- Joins a vertical spline shaft to the cardan joint under it, and passes on the turn of a robot's tool: 24 Nm at its peak.
- Datum: the joint's centre; heights run upward.
- Shaft: 25 mm, hollow, ending at 32 mm. At 47 and 62 mm it has two notches on one side, 8.2 mm high, with flat floors 11 mm from the axis. Seen from above, they lie 73 degrees clockwise from one of this piece's ears.
- Joint: a cross with 8 mm pins in closed needle cups, 12 mm outside and 10 mm long. Block and thrust washers need 23 mm between the ears. The joint tilts up to 40 degrees.
- The piece must be able to rise at least 70 mm, into a 59 mm opening whose ceiling is at 158 mm.
- It must come off the shaft for service.
- 60 a year.

Set screws in the notches suit a joint that must come apart: each M8 screw fills the notch's height, so the yoke can't slip off, and its flat tip resists the turn. At 24 Nm, two tips of 2.75 mm radius see 24 / (2 × 0.00275) = 4.4 kN each at their edges.

That force sets the body. At 55 mm diameter the wall round the shaft is 15 mm, all of it thread, and the yoke still passes the 59 mm opening. The body ends at 78 mm, which allows 80 mm of rise. Two M4 screws near the top steady it on the shaft.

Below, the body narrows to a 40 mm fork with ears of 9 mm radius. Its cups sit 33.4 mm apart, so each ear carries about 720 N with the joint straight, and up to 720 / cos 40° = 940 N at full tilt. I turn the yoke from 7075 and mill the fork; the ear holes are 0.04 mm under the cups, for a press fit.

The model, in build123d:

```python
"""Upper yoke."""

from functools import cache
from math import cos, radians, sin
from build123d import *

EDGE = 0.5  # lead-in chamfer of turned edges and seats
SLIP = 0.04  # half of it is added to the bore that a shaft slides into
CUP_GRIP = 0.04  # the hole for a drawn cup in a thin aluminium ear is so much smaller than the cup
PITCH = {3: 0.5, 4: 0.7, 5: 0.8, 6: 1, 8: 1.25, 10: 1.5, 12: 1.75}
PIN_D = 8
UPPER_CROSS_Z = -150
FORK_D, FORK_GAP, EAR_R, FORK_THROAT, FORK_ROOT_R, FORK_BASE = 40, 23, 9, 24, 5.5, 30
CUP = (PIN_D, 12, 10)
QUILL_D = 25
QUILL_BOTTOM = -118
UPPER_YOKE_D, UPPER_YOKE_TOP, UPPER_YOKE_SCREWS, UPPER_YOKE_LOCK, UPPER_YOKE_ANGLE = 55, 78, (62, 47), 73, 17
UPPER_YOKE_LOCK_ANGLES, UPPER_YOKE_SEAM, SEAM_W, SEAM_DEPTH = (UPPER_YOKE_ANGLE, -28), 40, 1.5, 1
HANG = (Align.CENTER, Align.CENTER, Align.MAX)


def polar(radius, angle):
    return radius * cos(radians(angle)), radius * sin(radians(angle))


def radial(angle, radius, z):
    """A plane that faces outward from the z axis."""
    return Plane((*polar(radius, angle), z), x_dir=(*polar(1, angle + 90), 0), z_dir=(*polar(1, angle), 0))


def section(outside, inside=(), edge=EDGE, chamfers=None, rounds=None):
    """Half the section of a turned piece. outside and inside list (diameter, from z, to z) upward. Square outer
    corners are broken by edge; chamfers and rounds give other sizes to the corners at (diameter, z)."""
    chamfers, rounds = chamfers or {}, rounds or {}
    inside = inside or [(0, outside[0][1], outside[-1][-1])]
    corners = [(d, z) for d, *ends in outside for z in ends] + [(d, z) for d, *ends in inside for z in ends][::-1]
    spots, points = [Vector(d / 2, z) for d, z in corners], []
    for i, (corner, spot) in enumerate(zip(corners, spots)):
        before, after = spot - spots[i - 1], spots[(i + 1) % len(spots)] - spot
        square = abs(before.dot(after)) < 1e-6 and before.cross(after).Z > 0 and spot.X > 0 and corner not in rounds
        size = chamfers.get(corner, min(edge, before.length / 4, after.length / 4)) if square else 0
        points += [spot - before.normalized() * size, spot + after.normalized() * size] if size else [spot]
    with BuildSketch(Plane.XZ) as half:
        Polygon(*points, align=None)
        for (d, z), radius in rounds.items():
            fillet(half.vertices().sort_by_distance((d / 2, z))[0], radius)
    return half.sketch


def drilled(places, diameter, depth, lead_in=0):
    with Locations(*places):
        Cylinder(diameter / 2, depth, align=HANG, mode=Mode.SUBTRACT)
        if lead_in:
            Cone(diameter / 2, diameter / 2 + lead_in, lead_in, align=HANG, mode=Mode.SUBTRACT)


def tapped(places, size, depth, blind=True):
    """A metric thread; a blind one is drilled two and a half pitches deeper."""
    drilled(places, size, depth)
    if blind:
        drilled(places, round(size - PITCH[size], 1), depth + 2.5 * PITCH[size])


def fork(way):
    """Cuts the ears of a cardan fork at +x and -x, on a piece whose body lies toward way along z."""
    with BuildSketch(Plane.YZ) as cheeks:
        with Locations(*[(side * (EAR_R + FORK_D / 2), way * (FORK_THROAT - FORK_D)) for side in (1, -1)]):
            RectangleRounded(FORK_D, 2 * FORK_D, FORK_ROOT_R)
        with Locations((0, -way * FORK_D / 2)):
            Rectangle(FORK_D, FORK_D)
        Circle(EAR_R, mode=Mode.SUBTRACT)
    extrude(cheeks.sketch, FORK_D, both=True, mode=Mode.SUBTRACT)
    with BuildSketch(Plane.XZ) as gap:
        with Locations((0, way * (FORK_THROAT - FORK_D))):
            RectangleRounded(FORK_GAP, 2 * FORK_D, FORK_ROOT_R)
    extrude(gap.sketch, FORK_D, both=True, mode=Mode.SUBTRACT)
    drilled([radial(0, FORK_D / 2, 0)], CUP[1] - CUP_GRIP, FORK_D)


UPPER_YOKE_FLOOR = QUILL_BOTTOM - UPPER_CROSS_Z


def upper_yoke_section():
    return section([(FORK_D, -EAR_R - 1, FORK_BASE - 3), (UPPER_YOKE_D, FORK_BASE + 4, UPPER_YOKE_TOP)], [(0, -EAR_R - 1, UPPER_YOKE_FLOOR), (QUILL_D + SLIP / 2, UPPER_YOKE_FLOOR, UPPER_YOKE_TOP)])


@cache
def make_upper_yoke():
    with BuildPart() as yoke:
        revolve(upper_yoke_section(), Axis.Z)
        fork(1)
        tapped([radial(UPPER_YOKE_ANGLE - 90, UPPER_YOKE_D / 2, z) for z in UPPER_YOKE_SCREWS], 8, UPPER_YOKE_D / 2, blind=False)
        tapped([radial(angle - 90, UPPER_YOKE_D / 2, UPPER_YOKE_LOCK) for angle in UPPER_YOKE_LOCK_ANGLES], 4, UPPER_YOKE_D / 2, blind=False)
        seam = UPPER_YOKE_SEAM - SEAM_W / 2, UPPER_YOKE_SEAM + SEAM_W / 2
        revolve(section([(UPPER_YOKE_D + 1, *seam)], [(UPPER_YOKE_D - 2 * SEAM_DEPTH, *seam)], edge=0), Axis.Z, mode=Mode.SUBTRACT)
    return yoke.part


result = make_upper_yoke()
```
